Specimens in a sputter coater lie on a brass stage that is set to height by hand, and the part wanted here holds this stage and earths it. The stage has a table 50 mm across and 12 thick on a hollow M40 × 1 stem 27.5 mm long, and its top must stand anywhere from 53 to 63 mm above the chamber's floor under a load of a few newtons. In that floor, with angles counted anticlockwise from the front, are a central 16 mm pumping hole that must stay open to the chamber, three M4 threads on a 26 mm circle at 60, 180 and 300°, and an argon inlet 50 mm out at 307°; the chamber works at 0.02 mbar without grease, is never baked, and 200 are built a year.

The socket stands right over the pumping hole, so it has to be a nut and a gas passage at once.

Three channels, 14 × 4.5 mm, run outwards under its floor. Together they open 189 mm², close to the hole's 201. They lie at 0, 120 and 240°, between the screws, and the argon inlet faces solid wall, so fresh gas doesn't blow straight into a channel. An 18 mm hole in the 7 mm floor vents the hollow stem; air trapped there would leak out slowly past the thread.

At 35 mm high, the socket lets the table down to 47 mm. With the table at 63 mm, 11.5 mm of stem is still engaged. The 1 mm pitch holds its height by friction.

I turn it from brass, 50 mm across, which cuts a clean thread and earths the stage, and a chamber that is never baked allows brass. The foot is fluted, with a fine groove above.

The model, in CadQuery:

```python
"""Stage socket."""

import cadquery as cq

SOCKET_CIRCLE = 26
STAGE_D = 50
STAGE_THREAD = 40
SOCKET_H = 35
SOCKET_FLOOR = 7
CHANNEL_W = 14
CHANNEL_H = 4.5
SOCKET_SEAM_Z, SOCKET_SEAM_W, SOCKET_KNURL_H, SOCKET_FLUTES = 15, 0.5, 12, 72
MANIFOLD_BORE = 18
CLEAR = {2.5: 2.9, 3: 3.4, 4: 4.5, 5: 5.5}
EDGE = 0.5
RELIEF = 2
KNURL_H = 0.25


def drum(d, z0, z1):
    return cq.Workplane("XY", origin=(0, 0, z0)).circle(d / 2).extrude(z1 - z0)


knurled = True

socket = (
    drum(STAGE_D, 0, SOCKET_H)
    .faces(">Z").edges().chamfer(EDGE)
    .cut(drum(STAGE_THREAD, SOCKET_FLOOR, SOCKET_H))
    .cut(drum(STAGE_THREAD + 0.4, SOCKET_FLOOR, SOCKET_FLOOR + RELIEF))
)

# pumping channels
channels = (
    cq.Workplane("XY")
    .polarArray(STAGE_D / 2, 0, 360, 3)
    .box(STAGE_D, CHANNEL_W, CHANNEL_H, centered=(True, True, False))
)
socket = socket.cut(channels)

socket = socket.cut(drum(MANIFOLD_BORE, 0, SOCKET_FLOOR))  # vents the hollow stem

holes = (
    cq.Workplane("XY")
    .polarArray(SOCKET_CIRCLE / 2, 60, 360, 3)
    .circle(CLEAR[4] / 2)
    .extrude(SOCKET_FLOOR)
)
socket = socket.cut(holes)

# seam above the foot
seam = (
    cq.Workplane("XY", origin=(0, 0, SOCKET_SEAM_Z - SOCKET_SEAM_W / 2))
    .circle(STAGE_D / 2 + SOCKET_SEAM_W)
    .circle(STAGE_D / 2 - SOCKET_SEAM_W)
    .extrude(SOCKET_SEAM_W)
)
socket = socket.cut(seam)

if knurled:
    flutes = (
        cq.Workplane("XY")
        .polarArray(STAGE_D / 2 + KNURL_H, 0, 360, SOCKET_FLUTES)
        .polygon(4, 2 * 3 * KNURL_H)
        .extrude(SOCKET_KNURL_H)
    )
    socket = socket.cut(flutes)

result = socket
```
